- Heat insulation between the back of a press's hot plate and its sheet cover. Two equal layers fill the 24 mm space.
- Hot plate: 500 x 400 mm, 180 °C, up to 260 °C in a fault. Datum: its middle, x along the 500 mm.
- Four springs, 25 mm in diameter, pass through at (±70, ±64). A screw's foot dips in at (0, 0), and under overload its 24 mm washer too.
- Cover posts, 10 mm in diameter, at (±234, ±184).
- Heater terminals, sensor, cut-out and cable gland lie from x 97 to the edge, within 38 mm of the centre line, and must stay reachable.
- No load. 3,000 a year.

At 260 °C wool or polyester felt is out. E-glass needle felt stands 550 °C and cuts cleanly with a simple steel-rule die, so each layer is one flat 12 mm piece.

It covers the full 500 x 400 mm. Five 30 mm holes clear the springs and the screw's foot, with 2.5 mm to spare round each spring.

A bay 84 mm wide is open from x = 93 to the edge, so the terminals can be reached without lifting the felt. The corners are notched to clear the posts. All corners have a 3 mm radius for the die. The outline is the same on both sides of the centre line, so a layer can lie either way up.

The part in FreeCAD (millimetres):

```python
"""Blanket."""

import FreeCAD as App
import Part
from FreeCAD import Vector

FACE_L, FACE_W = 500, 400
STUDS = [(x, y) for x in (-70, 70) for y in (-64, 64)]
POSTS = [(x, y) for x in (-234, 234) for y in (-184, 184)]
BLANKET_T = 12
BAY_X = 93
BAY_W = 84
SPRING_HOLE = 30

x, y = FACE_L / 2, FACE_W / 2
post_x, post_y = POSTS[-1][0] - 5.5, POSTS[-1][1] - 5.5
half = [
    (BAY_X, BAY_W / 2),
    (x, BAY_W / 2),
    (x, post_y),
    (post_x, post_y),
    (post_x, y),
    (-post_x, y),
    (-post_x, post_y),
    (-x, post_y),
]

outline = half + [(u, -v) for u, v in reversed(half)]
wire = Part.makePolygon([Vector(u, v, 0) for u, v in outline + outline[:1]])
blanket = Part.Face(wire).extrude(Vector(0, 0, BLANKET_T))

upright = [e for e in blanket.Edges if e.BoundBox.ZLength > BLANKET_T / 2]
blanket = blanket.makeFillet(3, upright)

holes = [
    Part.makeCylinder(SPRING_HOLE / 2, BLANKET_T + 2, Vector(u, v, -1))
    for u, v in [(0, 0), *STUDS]
]
blanket = blanket.cut(holes)

result = blanket
Part.show(result)
```
